Under and beside the main board of a mains power supply we need insulation from the earthed steel case. The board carries mains and 400 V on parts up to 30 mm tall; solder tails and screw heads hang up to 2.4 mm below it.

Measure y from the module's rear and z from the case's underside. The steel floor's top is at z 1, the board's underside at z 5. The tray is 98 mm wide inside, with a 1 mm bend radius, and its walls stop at z 13.5; above that the case's walls stand 1 mm further out, up to a roof at z 39. The board is 95 mm wide. The stretch to protect runs from y 52 to 405.

Standoffs 4.2 mm across pass through at (x, y) = (42.5, 57), (-42.5, 116), (42.5, 228), (-42.5, 288), (-42.5, 400) and (42.5, 400). Reinforced insulation, flame-retardant, up to 60 °C air. 100,000 a year.

A flat film folded into a trough covers floor and both walls in one piece, with no joint at the corners for a spark to find. I use flame-retardant polycarbonate, 0.5 mm thick, above the 0.4 mm that safety rules ask of a single reinforced layer. It is cut with a steel-rule die and stuck to the floor.

The outside is 98 mm wide, and the folds have a 0.5 mm inside radius, so their outside matches the tray's 1 mm bend and the film lies flat. That leaves 1 mm to the board's edge on each side, and 1.1 mm under the lowest screw heads.

The walls rise to z 37, far above the tray, because the tall parts on the board face the case there too; 2 mm stays free below the roof. Lengthwise it overlaps the board's stretch by 1 mm at both ends. Six 5 mm holes clear the standoffs by 0.4 mm all round.

CAD program (CadQuery, mm):

```python
"""Floor liner."""

import cadquery as cq

W, H = 102, 40
T, R = 1, 1  # sheet, inside bend radius
FILM = 0.5  # the liner's thickness
BOARD_END, BOARD_STEP = 405, (7, 52)
MOUNTS = [(-32, 30), (42.5, 57), (-42.5, 116), (42.5, 228), (-42.5, 288), (-42.5, 400), (42.5, 400)]

start, end = BOARD_STEP[1] - 1, BOARD_END + 1
x, z = W / 2 - 2 * T, T  # outer faces of the film


def block(x, z, r):
    """Block from z up to the liner's rim, with its long bottom edges rounded."""
    return (
        cq.Workplane("XY", origin=(0, start, z))
        .box(2 * x, end - start, H - 3 - z, centered=(True, False, False))
        .edges("|Y and <Z")
        .fillet(r)
    )


bores = cq.Workplane("XY").pushPoints(MOUNTS[1:]).circle(5 / 2).extrude(2 * T)

liner = block(x, z, R).cut(block(x - FILM, z + FILM, R - FILM)).cut(bores)

result = liner
```
